On a small tracked robot the drive wheel sits too far out for its gearbox to carry, so this part holds a 25 x 37 x 7 ball bearing outside the body wall, its middle 27 mm from the wall's outer face, coaxial with the gearbox. The gearbox bears on the inside of the 2.5 mm wall; its 19.94 mm pilot reaches 0.5 mm past the outer face through a 22.4 mm hole, and it has four M3 threads, 5.5 deep, on a 26 mm circle, with matching slots in the wall. A 16 mm hub neck turns inside the part, its M4 set screw 10 mm from the wall must be reached with a key, the wheel's inner face runs 32 mm from the wall, and the wheel brings a load of 33 N, 8 mm outside the bearing's middle, in dry indoor use; 100 are needed a year.

Alignment between bearing and gearbox decides this part. It is turned from 6061 bar, with the 37 mm bearing seat and the 20 mm pilot bore cut in one chucking, so they share an axis.

A 22 mm spigot carries the pilot bore into the wall's hole. It is 2.2 mm long in a 2.5 mm wall, so it never holds the gearbox off its seat.

The body is 42 mm across, which leaves 2.5 mm round the bearing, and 30.5 mm long, 1.5 short of the wheel. Behind the seat the bore drops to 34 mm and forms the bearing's stop. It still clears the screw heads on the 3 mm floor. M3 x 10 screws pass floor and wall, 5.5 mm together, and leave 4.5 mm in the gearbox's threads.

A 10 mm hole in the side, 10 mm from the wall, lets the key through.

The model, in build123d:

```python
"""Bearing housing. Carries a drive wheel's bearing 8 inside the wheel's plane. It stands on the wall, z = 0; its spigot takes the gearbox's pilot"""

from build123d import *

UP = (Align.CENTER, Align.CENTER, Align.MIN)
M3_CLEAR = 3.4
TRACK_GAUGE = 248
WHEEL_T = 6
WHEEL_SEAT_Y = (TRACK_GAUGE - WHEEL_T) / 2
HUB_FLANGE_T = 8.5
HUB_CHAMFER = 0.5
SET_SCREW_Z = -22
BEARING_D = 37
BEARING_W = 7
HOUSING_D, HOUSING_ROOM_D, HOUSING_FLOOR_T, SPIGOT_D, SPIGOT_L = 42, 34, 3, 22, 2.2
ACCESS_D, ACCESS_TURN = 10, 22.5
MOTOR_PILOT_D = 20
MOTOR_PCD = 26
TUB_W = 178
WALL_OUT = TUB_W / 2
HOUSING_L = WHEEL_SEAT_Y - HUB_FLANGE_T + BEARING_W - WALL_OUT
SET_SCREW_FROM_WALL = WHEEL_SEAT_Y + SET_SCREW_Z - WALL_OUT


def half_section(points):
    """A turned piece's half section in the XZ plane, from (radius, z)."""
    with BuildSketch(Plane.XZ) as sketch:
        with BuildLine():
            Polyline(*points, close=True)
        make_face()
    return sketch.sketch


def housing_inside():
    """(radius, z) of the bearing housing's bores, from its mouth to the end of its spigot."""
    seat, room, pilot, c = BEARING_D / 2, HOUSING_ROOM_D / 2, MOTOR_PILOT_D / 2, HUB_CHAMFER
    return [(seat + c, HOUSING_L), (seat, HOUSING_L - c), (seat, HOUSING_L - BEARING_W), (room, HOUSING_L - BEARING_W),
            (room, HOUSING_FLOOR_T), (pilot, HOUSING_FLOOR_T), (pilot, 0.3 - SPIGOT_L), (pilot + 0.3, -SPIGOT_L)]


outside, spigot, c = HOUSING_D / 2, SPIGOT_D / 2, HUB_CHAMFER
with BuildPart() as housing:
    revolve(half_section([*housing_inside(), (spigot - 0.3, -SPIGOT_L), (spigot, 0.3 - SPIGOT_L), (spigot, 0), (outside - c, 0), (outside, c),
                          (outside, HOUSING_L - c), (outside - c, HOUSING_L)]), Axis.Z)
    with PolarLocations(MOTOR_PCD / 2, 4, 45):
        Cylinder(M3_CLEAR / 2, HOUSING_FLOOR_T, align=UP, mode=Mode.SUBTRACT)
    with BuildSketch(Plane.YZ.rotated((0, 0, ACCESS_TURN))):  # lets a key through to the hub's set screw
        with Locations((0, SET_SCREW_FROM_WALL)):
            Circle(ACCESS_D / 2)
    extrude(amount=HOUSING_D, mode=Mode.SUBTRACT)

result = housing.part
```
